A small brushless motor needs a shaft that carries its magnet rotor, drives a plastic coupling hub at up to 2.2 N m and 7,700 rpm, and holds the magnet that an angle sensor reads. Measured rearward from the back face of the front bearing (12 × 28 × 8 mm, lying ahead of that face), the rotor, with a 16 mm bore, runs from 11 to 58 mm and is slid on from the rear; the rear bearing (10 × 26 × 8 mm) runs from 67 to 75 mm, and the magnet, 6 mm across and 2.5 thick, shows its free face to the sensor at 79.5 mm. The coupling hub has a hexagonal bore 10 mm across flats and sits from 12 to 24 mm ahead of the datum, put on after the front bearing; the yearly need is 100.

Stainless 303 is practically non-magnetic, so the shaft's end doesn't short-circuit the sensor magnet's field. It also turns well. The shaft is turned from both ends and ground on the two bearing seats, which are 0.01 mm over size.

An 18.5 mm collar stops the rotor at 11 mm. Behind it the shaft is 15.94 mm, which leaves a thin gap for adhesive, and then steps down to 14 and 10 mm so that rotor and bearing slide on from the rear. Shoulders of 16 and 14 mm locate the bearings.

The front end is turned to 11.2 mm before its six flats are cut, so the 12 mm bearing passes over it. The flats measure 10.06 mm, a press fit in the hub. At 2.2 N m the hexagon sees about 11 MPa.

A pocket 6.1 mm wide and 2 mm deep centres the magnet and leaves 0.5 mm of it standing out.

CAD program (CadQuery, mm):

```python
"""Motor shaft. z runs forward, toward the coupling hub; the back face of the front bearing, from which the brief measures, lies at z = -5."""

import math
import cadquery as cq

B6000 = (10, 26, 8)
K6 = 0.01
PRESS = 0.03
FRONT_BEARING_Z = -5
REAR_BEARING_Z = -80
ROTOR_BORE = 16
ROTOR_ENDS = (-63, -16)
MOTOR_HEX, LOBES_Z, SHAFT_BACK, MAGNET = 10, (7, 19), -84, (6, 2.5)
MOTOR_SHAFT = [(10 + K6, SHAFT_BACK, 0.5), (10 + K6, REAR_BEARING_Z + B6000[2]), (14, REAR_BEARING_Z + B6000[2]), (14, ROTOR_ENDS[0]), (ROTOR_BORE - 0.06, ROTOR_ENDS[0], 0.5), (ROTOR_BORE - 0.06, ROTOR_ENDS[1]),
               (18.5, ROTOR_ENDS[1]), (18.5, -13), (16, -13), (16, FRONT_BEARING_Z), (12 + K6, FRONT_BEARING_Z), (12 + K6, LOBES_Z[0] - 0.4), (11.2, LOBES_Z[0]), (11.2, LOBES_Z[1], 0.5)]
MAGNET_POCKET = (MAGNET[0] + 0.1, 2)


def above(z):
    return cq.Workplane("XY", origin=(0, 0, z))


def chamfered(outline):
    """A turned outline as (diameter, z), with its chamfers worked out."""
    points = []
    for k, (d, z, *size) in enumerate(outline):
        if not size:
            points.append((d, z))
            continue
        end_face = (d - 9, z)
        for far_d, far_z, *_ in (outline[k - 1] if k else end_face, outline[k + 1] if k + 1 < len(outline) else end_face):
            share = size[0] / math.hypot((far_d - d) / 2, far_z - z)
            points.append((d + (far_d - d) * share, z + (far_z - z) * share))
    return points


def turned(outside):
    """A solid piece revolved about z from its outline."""
    section = [(0, outside[0][1])] + [(d / 2, z) for d, z in chamfered(outside)] + [(0, outside[-1][1])]
    return cq.Workplane("XZ").polyline(section).close().revolve(360, (0, 0), (0, 1))


def hexagon_end(across_flats, z0, z1):
    """The cutter for six flats on a shaft's end, with a corner on +x."""
    corner = across_flats / 2 / math.cos(math.pi / 6)
    hexagon = [(corner * math.cos(k * math.pi / 3), corner * math.sin(k * math.pi / 3)) for k in range(6)]
    return above(z0).circle(across_flats).polyline(hexagon).close().extrude(z1 - z0)


result = (
    turned(MOTOR_SHAFT)
    .cut(hexagon_end(MOTOR_HEX + 2 * PRESS, *LOBES_Z))
    .cut(above(SHAFT_BACK).circle(MAGNET_POCKET[0] / 2).extrude(MAGNET_POCKET[1]))
)
```
